Between the upper and lower doors of a robot's cabinet, a cross-member has to hold the door hinges and a light. The datum is the cabinet's axis at shelf level, with y to the rear. Posts stand at x ±171 with front faces at y -107.5 and M4 threads 15 and 26 mm up. Hinge axes are at x ±173, y -134, in flanged bushes 8 mm outside. The shelf, whose front edge is at y -128, must be level with the member's top. A light board hangs below on M3 fixings at (±52, -166) and (±140, -168). A translucent cover, its inner face at y -195 in the middle, takes M4 screws at (±120, -172), and passes 40 N from each of four pushed doors, an upper and a lower one at each of x ±48. Indoors; 2,000 a year.

Hinges, light and cover all fasten in one level plane, so a flat bar with two folded ends does the work. I cut it by laser from 4 mm 5052-H32, which folds without cracking, and ream the two 8 mm hinge holes afterwards, because the bushes are pressed in.

The rear edge runs at y -129, 1 mm ahead of the shelf. The front edge reaches y -186 in the middle and falls back toward the posts. That leaves about 9 mm to the cover along the light board, so the light can spread before it meets the plastic. Beside the hinges the bar's outer corners, at (±181, -142), clear the cover's sides by only about 0.5 mm.

This makes the bar 57 mm deep against a push. Four doors at 40 N each, two a side, bend it with 80 × (171 - 48) = 9.8 N m, and 9,800 / (4 × 57² / 6) is only 4.5 MPa.

At each end a 17 mm wide tab rises 34 mm above the bar, along the post, and takes two M4 screws. Pressed-in nuts and standoffs receive cover and board, so neither needs a loose nut.

CAD program (CadQuery, mm):

```python
"""Waist bar. Its top is level with the shelf; two tabs rise to the front posts. z = 0 is its underside, 4 below the brief's datum."""

import math
import cadquery as cq

SIDES = (-1, 1)
THIN_WALL = 2.5
CLEAR = {3: 3.4, 4: 4.5, 5: 5.5, 6: 6.6}  # ISO 273 clearance holes
CLINCH = {3: (4.2, 6.3, 1.5), 4: (5.4, 7.9, 2)}  # shank, body, height
POST = 15
SEAT_Z = 364
FLOOR_T, SHEET_T, BAR_T, SPACER_L = 3, 2.5, 4, 45
FLOOR_TOP = SEAT_Z + FLOOR_T
SILL_Z = FLOOR_TOP + SPACER_L
LINER_Z = SILL_Z + SHEET_T
BAY_H = 240
BAY_FRONT = -128
SHELF_H = 40
LINER_H = THIN_WALL + BAY_H + SHELF_H / 2
MID_Z = LINER_Z + LINER_H
SHELF_Z = MID_Z + SHELF_H / 2
WAIST_Z = SHELF_Z - BAR_T
CABIN_POST = (171, 100)
WAIST_SCREW_Z = (712, 723)
WAIST_FRONT = [(100, -186), (135, -182), (155, -173.5), (166, -162), (172, -147)]  # bar and light board stand back from the translucent cover, so that light spreads all over it
BAND_SCREW = (120, -172)
LIGHT_SCREWS = [(52, -166), (140, -168)]
HINGE = (173, -134)
DOOR_BUSH = (8, 10, 12)


def pair(x, y):
    return [(-x, y), (x, y)]


def flange(root, width, t, leg):
    """A leg of sheet bent up from a rear edge with an inner radius of t. root: the middle of the edge, on the underside; leg: its flat length."""
    c = math.sqrt(0.5)
    return (
        cq.Workplane("YZ", origin=root)
        .moveTo(0, 0)
        .threePointArc((2 * t * c, 2 * t * (1 - c)), (2 * t, 2 * t))
        .lineTo(2 * t, 2 * t + leg)
        .lineTo(t, 2 * t + leg)
        .lineTo(t, 2 * t)
        .threePointArc((t * c, t * (2 - c)), (0, t))
        .close()
        .extrude(width / 2, both=True)
    )


LIGHT_STANDOFFS = [p for screw in LIGHT_SCREWS for p in pair(*screw)]

t, tab_root = BAR_T, -CABIN_POST[1] - POST / 2 - 2 * BAR_T
inner, outer = CABIN_POST[0] - 7, CABIN_POST[0] + 10
right = [*WAIST_FRONT, (outer, -142), (outer, tab_root), (inner, tab_root), (inner, BAY_FRONT - 1)]
bar = (
    cq.Workplane("XY")
    .polyline([*right, *[(-x, y) for x, y in right[::-1]]])
    .close()
    .pushPoints(pair(*HINGE))
    .circle(DOOR_BUSH[0] / 2)
    .pushPoints(LIGHT_STANDOFFS)
    .circle(CLINCH[3][0] / 2)
    .pushPoints(pair(*BAND_SCREW))
    .circle(CLINCH[4][0] / 2)
    .extrude(t)
)
for side in SIDES:
    bar = bar.union(flange((side * (inner + outer) / 2, tab_root, 0), outer - inner, t, 30))

screws = (
    cq.Workplane("XZ", origin=(0, tab_root + t, 0))
    .pushPoints([p for z in WAIST_SCREW_Z for p in pair(CABIN_POST[0], z - WAIST_Z)])
    .circle(CLEAR[4] / 2)
    .extrude(-t)
)

result = bar.cut(screws)
```
